Four pillars hold a ring above the stirrer's bearing housing, and a lift-off motor stands on that ring. I need 1,200 pillars a year.

Take the top of the housing's cover as zero. The cover is 2 mm thick with 4.3 mm holes, and the pillars clamp it. Under it the housing has M4 threads, 6.5 mm deep. The ring's underside lies at 54 mm; its M4 screws come down 5 mm below that. All four pillars stand on a radius of 17 mm, 90° apart.

Between them turns a coupling sleeve of 25 mm diameter, at up to 1,250 rpm. The motor weighs 16 N and its torque of 0.2 N m has to pass down through the pillars. They stay on the vessel in the autoclave at 121 °C.

A pillar has to space the ring, pass torque and keep off a turning sleeve. The sleeve sets the thickness. At 7.5 mm diameter the pillar's inner side is at 17 - 3.75 = 13.25 mm, which leaves 0.75 mm to the sleeve; a 9 mm pillar would touch it.

Each carries 200 / (4 x 17) = 2.9 N sideways. With both ends held, that bends the 3 mm neck of the stud with 2.9 x 27 / 2.65 = 30 MPa at most, which is low for 316L. This steel also stands the autoclave.

The pillars are lengths of bright bar with only their ends turned and two flats milled. Below is an M4 stud 7 mm long: 2 mm passes the cover and 5 mm enters the housing. The neck under the shoulder is a thread relief, so the shoulder clamps the cover flat. The top is tapped 7 mm deep, which takes the screw's 5 mm without bottoming. From its shoulder to its top the pillar is 54 mm long.

The flats are for a spanner. On a pillar that is round all along, none could tighten the shoulder on the cover or hold the pillar while the ring's screw is undone. They are 6 mm across and run from 5 to 11 mm above the shoulder. Each goes only 0.75 mm deep, so the 3 mm neck stays the weakest place.

CAD program (build123d, mm):

```python
"""Pillar."""

from build123d import *

HOUSING_TOP = 324
COVER_T = 2
COUPLING_Z = (380, 400)
PILLAR_FLATS = (6, 5, 11)                   # for a spanner: across, from, to
CUT = Mode.SUBTRACT
DOWN = (0, 0, -1)


def turned(*profile, mode=Mode.ADD):
    """Revolves (diameter, z) corners, closed along the axis."""
    with BuildSketch(Plane.XZ, mode=Mode.PRIVATE) as half:
        Polygon((0, profile[0][1]), *[(d / 2, z) for d, z in profile], (0, profile[-1][1]), align=None)
    revolve(half.sketch, Axis.Z, mode=mode)


def hole(at, along, d, depth, **more):
    """A drilled hole; more: tap, tap_depth, ream or countersink."""
    return dict(at=at, along=along, d=d, depth=depth, **more)


def drilled(holes):
    base = (Align.CENTER, Align.CENTER, Align.MIN)
    for h in holes:
        with Locations(Plane(h["at"], z_dir=h["along"])):
            Cylinder(h.get("ream", h["d"]) / 2, h["depth"], align=base, mode=CUT)
            if "tap" in h:
                Cylinder(h["tap"] / 2, h["tap_depth"], align=base, mode=CUT)
            if "countersink" in h:
                Cone(h["countersink"] / 2, 0, h["countersink"] / 2, align=base, mode=CUT)


def spanner_flats(across, z0, z1):
    for s in (-1, 1):
        with Locations((0, s * across, (z0 + z1) / 2)):
            Box(2 * across, across, z1 - z0, mode=CUT)


PILLAR_Z = HOUSING_TOP + COVER_T

top = COUPLING_Z[0] - PILLAR_Z
with BuildPart() as pillar:
    turned((3, -7), (4, -6.5), (4, -1.5), (3, -1.5), (3, 0), (7.5, 0), (7.5, top))
    spanner_flats(*PILLAR_FLATS)
    drilled([hole((0, 0, top), DOWN, 3.3, 10, tap=4, tap_depth=7)])

result = pillar.part
```
